Lower half of a flooded nose fairing; eight a year. The upper half has the same outline, and there is money for one shaping tool only.

Datum: the hull joint; distances run forward.
- Outline: 232.5 mm radius to 60 mm, then tangent arcs of 2230, 1510 and 420 mm to slopes of 8, 18 and 40 degrees, closed by a ball at 801 mm.
- Hull cap: rim radius 228.5 mm, M4 threads at 14 mm, at 21, 45 and 75 degrees below horizontal, both sides.
- Frame: rim radius 176 mm, M4 threads at 528 mm, at 15 and 60 degrees below horizontal, both sides.
- Velocity log: 130 mm across, looking down at 122 mm.
- Two 12 mm pipes through the belly at 555 and 665 mm.
- Clear below the centreline: 16.5 mm from 185 to 407 mm, 7.5 mm to 721 mm, 13 mm beyond, and 21 mm round a switch 46 mm wide at the tip.

Cap and frame are aluminium, held apart by four stainless steel rods 500 mm long; -20 to 60 °C. Tow loads pass elsewhere.

With no tow load and water on both sides, this is only a cover, so a 4 mm ASA shell will do. It takes sun and salt and forms easily. Split at the centreline, the half nose has no undercut. It can be vacuum-formed, and the same tool makes the upper half.

Everything else is routed or drilled after forming: the stepped edge for arms and tow gear, a notch for the switch, a 136 mm opening for the log and two 14 mm holes for the pipes.

Heat decides the fixing. Between the two screw rows lie 514 mm, over which ASA moves about 1.6 mm more than the steel rods for 40 degrees. So four countersunk holes fix the shell at the frame, and the six at the cap are slots with 2.5 mm of travel each way. The rear edge stops 2 mm short of the joint to leave room for that growth.

The model, in OpenSCAD:

```openscad
// Lower nose, where it stands on the vehicle: x runs forward, with the hull joint at 1340, and z runs up from the centreline.

$fn = 96;
HULL_FN = 240;
ARC_STEPS = 20;

HULL_R = 232.5;
SKIN = 4;
NOSE_JOINT = 1340;
NOSE_START = 1400;
NOSE_ARCS = [[2230, 8], [1510, 18], [420, 40]];  // [radius, slope at its end]; a ball closes the tip
SEAM = 0.5;  // the gap between the two halves, half of it off each
SCREW = 4;
CLEARANCE = 4.5;
SUNK_HEAD = 2.24;  // ISO 10642, in diameters
RIM_Z = 14;  // of the skin screws in a cap
PANEL_TOP = 25;
PANEL_BOTTOM = -36;
PANEL_MID = (PANEL_TOP + PANEL_BOTTOM) / 2;
PANEL_END_ROW = 15.5;
SKIN_END_ROWS = [45, 75];
SKIN_SLIDE = 2.5;
SKIN_END_GAP = 2;
ARM_END = 1527;
PADDLE_FRONT = 1745;
ARM_T = 12;
PADDLE_H = 30;
ARM_PLAY = 1.5;
PROBE_BACK = 2062;
CHEEK_T = 13;
LINE_W = 15;
LINE_POCKET = [2150, 19.5];
LINE_FLOOR = LINE_POCKET[0] - LINE_W / 2;
LINE_SWITCH = [34, 46, 7];
FORMER_X = 1862;
FORMER_T = 12;
FORMER_ROWS = [-15, -60];
DUCT_X = [2005, 1895];
DUCT_D = 12;
LOG_X = 1462;
LOG_D = 130;
OVER = 1.5;  // of the cutters, above their mouths

function both_sides(angles) = concat(angles, [for (a = angles) 180 - a]);

// Tangent arcs that leave the cylinder: [centre along, centre radius, radius, first slope, last slope].
function arcs_of(arcs, r, s = 0, first = 0, i = 0) =
    i == len(arcs) ? [] :
    let (
        ball = arcs[i][0] == 0,
        radius = ball ? r / cos(first) : arcs[i][0],
        last = arcs[i][1],
        cs = s - radius * sin(first),
        cr = ball ? 0 : r - radius * cos(first)
    )
    concat(
        [[cs, cr, radius, first, last]],
        arcs_of(arcs, cr + radius * cos(last), cs + radius * sin(last), last, i + 1)
    );

NOSE = arcs_of(concat(NOSE_ARCS, [[0, 90]]), HULL_R);
NOSE_TIP = NOSE_START + NOSE[3][0] + NOSE[3][2];

// Radius and slope of the nose at x, so far inside the skin.
function surface_at(x, inset = 0) =
    let (
        s = max(x - NOSE_START, 0),
        a = [for (a = NOSE) if (s <= a[0] + (a[2] - inset) * sin(a[4])) a][0],
        slope = asin((s - a[0]) / (a[2] - inset))
    )
    [a[1] + (a[2] - inset) * cos(slope), slope];

// The points [radius, x] of the nose from x0 to its tip, so far inside the skin.
function outline(x0, inset = 0) = concat(
    [[HULL_R - inset, x0]],
    [for (a = NOSE, i = [0 : ARC_STEPS - 1])
        let (t = a[3] + (a[4] - a[3]) * i / ARC_STEPS)
        [a[1] + (a[2] - inset) * cos(t), NOSE_START + a[0] + (a[2] - inset) * sin(t)]],
    [[0, NOSE_TIP - inset]]
);

function reversed(points) = [for (i = [len(points) - 1 : -1 : 0]) points[i]];

RIM_ROWS = both_sides(concat([PANEL_MID - PANEL_END_ROW], [for (a = SKIN_END_ROWS) -a]));
FORMER_MID = FORMER_X + FORMER_T / 2;
FORMER = surface_at(FORMER_MID, SKIN);  // radius, slope
SLOTS = [  // [from, to, half height]
    [ARM_END - 2, PADDLE_FRONT + 2, PADDLE_H / 2 + ARM_PLAY],
    [PADDLE_FRONT + 2, PROBE_BACK - 1, ARM_T / 2 + ARM_PLAY],
    [PROBE_BACK - 1, NOSE_TIP + 5, CHEEK_T]
];
LOG_OPENING = LOG_D + 6;
SWITCH_NOTCH = [LINE_SWITCH[0] + 12, LINE_SWITCH[1] + 4, CHEEK_T + LINE_SWITCH[2] + 1];  // length, width, depth

// On a surface round x, facing out; slope leans it forward.
module on_hull(angle, r, x, slope = 0) {
    rotate([angle - 90, 0, 0])
        translate([x, 0, r])
            rotate([0, slope, 0])
                children();
}

// A countersunk hole through the skin; slide makes it a slot, so far to each side along x.
module countersunk(slide = 0) {
    r = CLEARANCE / 2;
    head_r = SUNK_HEAD * SCREW / 2;
    hull()
        for (x = [-slide, slide])
            translate([x, 0, -SKIN - 1])
                cylinder(r = r, h = SKIN + 1 + OVER);
    hull()
        for (x = [-slide, slide])
            translate([x, 0, r - head_r])
                cylinder(r1 = r, r2 = head_r + OVER, h = head_r - r + OVER);
}

// The half is fixed at the former, which is the brief's frame, and slides in slots on the cap.
module nose_holes() {
    for (a = both_sides(FORMER_ROWS))
        on_hull(a, FORMER[0], FORMER_MID, FORMER[1])
            translate([0, 0, SKIN])
                countersunk();
    for (a = RIM_ROWS)
        on_hull(a, HULL_R, NOSE_JOINT + RIM_Z)
            countersunk(SKIN_SLIDE);
    for (x = DUCT_X)
        on_hull(270, surface_at(x)[0] + SKIN, x)
            translate([0, 0, -3 * SKIN - 1])
                cylinder(d = DUCT_D + 2, h = 3 * SKIN + 1 + OVER);
}

// The lower half, with its share of the slots for arms and tow gear.
module nose_shell() {
    x0 = NOSE_JOINT + SKIN_END_GAP;
    difference() {
        rotate([0, 90, 0])
            rotate([0, 0, -90])
                rotate_extrude(angle = 180, $fn = HULL_FN)
                    polygon(concat(outline(x0), reversed(outline(x0, SKIN))));
        cube([3 * NOSE_TIP, 3 * HULL_R, SEAM], center = true);
        for (slot = SLOTS)
            translate([slot[0], -1.5 * HULL_R, -slot[2]])
                cube([slot[1] - slot[0], 3 * HULL_R, 2 * slot[2]]);
        nose_holes();
    }
}

difference() {
    nose_shell();
    translate([LOG_X, 0, -2 * HULL_R])
        cylinder(d = LOG_OPENING, h = 2 * HULL_R, $fn = HULL_FN);
    translate([LINE_FLOOR - SWITCH_NOTCH[0] / 2, -SWITCH_NOTCH[1] / 2, -SWITCH_NOTCH[2]])
        cube(SWITCH_NOTCH);
}
```
